A spring-thrown lever has to knock a switch's crossbar from OFF to ON and back. Design the crank on the bar that takes the blow, 500 a year.

Measured from the crossbar's axis:

- Crossbar: hexagon, 15.875 mm across flats. At ON it is symmetrical about the line from its axis to the lever's pivot. It turns 30 degrees to OFF.
- Lever: pivot 50 mm below. It carries a 9.525 mm pin at 78 mm radius, which swings 25 degrees either side of upright.
- The pin must not move the bar until the lever is at least 10 degrees past dead centre; otherwise a slow hand could draw the contacts apart slowly.
- Floor of the insulating base: 24 mm below. The crank is to stop the bar on it at both ends of its travel.
- Along the bar, 6.8 mm is free between a barrier of the base and a steel frame.

The spring gives an estimated 1.7 Nm at the bar.

Lost motion is the point of this part. The pin runs between two horns set so far apart that it crosses dead centre without touching either. It meets the far horn when the lever is 10.6 degrees past, and by then the spring is driving.

The horns' inner flanks run from 20 to 43 mm out. The pin works between about 30 and 39 mm from the axis, so it stays on them throughout the push.

Below are two flat feet, each 14 mm long. They are cut at 15 degrees either way, so that one lands flat on the floor at each end of the 30 degrees. The hexagonal hole is turned 15 degrees from the crank's centre line, which puts the crank upright at mid-travel.

It is laser cut from 6.35 mm S355 and zinc plated. That thickness nearly fills the 6.8 mm gap, so frame and barrier keep the crank in place on the bar with no screw or ring. At least 8.7 mm of steel surrounds the hole's corners.

The part in FreeCAD (millimetres):

```python
"""Crank."""

import math
import FreeCAD as App
import Part
from FreeCAD import Vector

AXLE_Z = 76
FLOOR_Z = 52
THROW = 30
LEAN = 25
CRANK_T = 6.35
HEX = 15.875
PIVOT = Vector(0, 26, 0)
PIN_R = 78
DRIVE_D = 9.525


def both_legs(leg):
    return [Vector(-p.x, p.y, 0) for p in reversed(leg)] + leg


def turned(x, y, angle):
    return App.Rotation(Vector(0, 0, 1), angle).multVec(Vector(x, y, 0))


def prism(points):
    face = Part.Face(Part.makePolygon(points + points[:1]))
    return face.extrude(Vector(0, 0, CRANK_T))


pin = PIVOT + turned(0, PIN_R, -LEAN) - Vector(0, AXLE_Z, 0)
horn, heel = math.degrees(math.atan2(pin.x, pin.y)) - THROW / 2 + 0.5, FLOOR_Z - AXLE_Z
foot = [turned(x, heel, THROW / 2) for x in (10, 24)]  # it lands flat on the base's floor
flank = [turned(DRIVE_D / 2 + x, r, -horn) for x, r in ((7, 43), (0, 43), (0, 20))]

crank = prism(both_legs(foot + flank)).fuse(Part.makeCylinder(18, CRANK_T))
hex_r = (HEX / 2 + 0.1) / math.cos(math.radians(30))
crank = crank.cut(prism([turned(hex_r, 0, 60 * i - THROW / 2) for i in range(6)]))

result = crank.removeSplitter()
Part.show(result)
```
